- Seats one side of a drone's plastic liquid tank on a round brace.
- Datum: the brace's axis at mid-length; x along it, y outboard, z square to the tank's underside.
- Brace: 20 mm tube, with holes for two M5 bolts along y at x = ±22.
- Tank: flat underside at z = 24.4. Blind M6 inserts stand 1 mm proud of it at x = ±75, y = 23.
- The tank is rotomoulded, so the inserts' spacing along x may vary by 1.5 mm each way.
- Load: half of 75 kg, at 3 g in a hard landing, so 1,100 N downward, centred up to 42 mm along x from the middle. The saddle must not roll round the brace.
- The plastic creeps under small, hard contacts.
- Pesticide spills and rinse water.
- 8,000 a year.

Everything the saddle touches is the same along the brace, so its shape is a section: a ring round the tube, a 4 mm stem and a seat. It is extruded in 6061-T6 and sawn to 180 mm, which costs one cheap die.

The weight goes down through a pad 24 mm wide, right above the stem. Its inboard edge is rounded, so 22.5 mm of that lies flat on the tank. With the load 42 mm off the middle, 144 mm of the pad's length bears, and the pressure peaks at 2 × 1,100 / (144 × 22.5) = 0.7 MPa. At rest it is a third of that, too little for creep to matter.

A 4 mm flange reaches 33 mm outboard for the tank's screws. It lies 1 mm lower than the pad, because the inserts stand 1 mm proud, so pad and inserts bear together.

The screw holes are milled as slots, 9.6 × 6.6 mm. They let an M6 move 1.8 mm each way along the brace, more than the tank's shrinkage varies. Two M5 bolts through ring and brace keep the saddle from rolling. It is anodised all over.

The model, in build123d:

```python
"""Tank saddle."""

import math
from collections import namedtuple
from build123d import *

LEG_X = 131
LEG_Y = 203
KNEE_Z = 440
LEG_LEAN, LEG_SWEEP = 27.5, 49
BRACE_D = 20
BRACE_COLLAR_Z = 226
CROSS_COLLAR_Z = 330
COLLAR_REACH = 36
SADDLE_L, SADDLE_SCREWS, SADDLE_BOLT_Y = 180, (23, 75), 22
SADDLE_T = 4
SADDLE_SLOT = (9.6, 6.6)
LOBE_FRONT = [(0, 212, 600), (560, 284), (560, 426), (245, 434, 60), (190, 460, 60)]
X = Vector(1, 0, 0)
Y = Vector(0, 1, 0)
SIDES = (-1, 1)
CORNERS = [(-1, -1), (1, -1), (-1, 1), (1, 1)]
PITCH = {3: 0.5, 4: 0.7, 5: 0.8, 6: 1, 8: 1.25, 10: 1.5, 16: 1.5}
Drilled = namedtuple("Drilled", "at along d depth kind", defaults=["plain"])  # kind: plain, reamed, tapped or blind (tapped)


def sin(angle):
    return math.sin(math.radians(angle))


def cos(angle):
    return math.cos(math.radians(angle))


def tan(angle):
    return math.tan(math.radians(angle))


def outline(points, plane=Plane.XY):
    """A closed sketch through (u, v) or (u, v, corner radius)."""
    if sum(a[0] * b[1] - a[1] * b[0] for a, b in zip(points, points[1:] + points[:1])) < 0:
        points = points[::-1]
    with BuildSketch(plane) as sketch:
        Polygon(*[p[:2] for p in points], align=None)
        for u, v, radius in (p for p in points if len(p) == 3):
            fillet(sketch.vertices().sort_by_distance((u, v, 0))[0], radius)
    return sketch.sketch


def drill(holes):
    tools = []
    for hole in holes:
        mouth = Plane(origin=hole.at, z_dir=hole.along)
        tools.append(Solid.make_cylinder(hole.d / 2, hole.depth, mouth))
        if hole.kind == "blind":
            tools.append(Solid.make_cylinder((hole.d - PITCH[hole.d]) / 2, 3 * PITCH[hole.d], mouth.offset(hole.depth)))
    add(tools, mode=Mode.SUBTRACT)


def point_of(place, *xyz):
    return (place * Pos(*xyz)).position


def way_of(place, way):
    return (place * Pos(way)).position - place.position


LEGS = [Pos(sx * LEG_X, sy * LEG_Y, KNEE_Z) * Rot(Z=math.degrees(math.atan2(sy * sin(LEG_SWEEP), sx * cos(LEG_SWEEP)))) for sx, sy in CORNERS]


def on_leg(leg, z, toward):
    """A place on a leg's axis at that height, its z up the leg and its x turned toward a direction."""
    up = way_of(leg, Vector(-sin(LEG_LEAN), 0, cos(LEG_LEAN)))
    return Location(Plane(origin=leg.position - up * (KNEE_Z - z) / cos(LEG_LEAN), x_dir=toward - up * up.dot(toward), z_dir=up))


COLLARS = [on_leg(leg, BRACE_COLLAR_Z, Y * -sy) for leg, (_, sy) in zip(LEGS, CORNERS)] + [on_leg(leg, CROSS_COLLAR_Z, X * -s) for leg, s in zip(LEGS[2:], SIDES)]
BRACE_PIN = point_of(COLLARS[3], COLLAR_REACH, 0, 0)
LOBE_SLOPE = math.degrees(math.atan2(LOBE_FRONT[1][1] - LOBE_FRONT[0][1], LOBE_FRONT[1][0]))
SADDLE_H = (LOBE_FRONT[0][1] + BRACE_PIN.X * tan(LOBE_SLOPE) - BRACE_PIN.Z) * cos(LOBE_SLOPE) - 1


def tank_saddle_section():
    h = SADDLE_H
    with BuildSketch() as section:
        Circle(BRACE_D / 2 + 3)
        add(outline([(-2, 0), (2, 0), (2, h - SADDLE_T, 2), (33, h - SADDLE_T, 1), (33, h, 1), (13, h), (12, h + 1), (-12, h + 1, 1.5), (-12, h - 3, 1), (-2, h - 3, 2)]))
        Circle(BRACE_D / 2 + 0.1, mode=Mode.SUBTRACT)
    return section.sketch


SADDLE_HOLES = [Drilled((s * SADDLE_BOLT_Y, BRACE_D / 2 + 3, 0), -Y, 5.3, BRACE_D + 6) for s in SIDES]
SADDLE_SLOTS = [(s * SADDLE_SCREWS[1], SADDLE_SCREWS[0]) for s in SIDES]

with BuildPart() as part:
    extrude(Plane.YZ * tank_saddle_section(), SADDLE_L / 2, both=True)
    with BuildSketch(Plane.XY.offset(SADDLE_H)):
        with Locations(SADDLE_SLOTS):
            SlotOverall(*SADDLE_SLOT)
    extrude(amount=-SADDLE_T, mode=Mode.SUBTRACT)
    drill(SADDLE_HOLES)

result = part.part
```
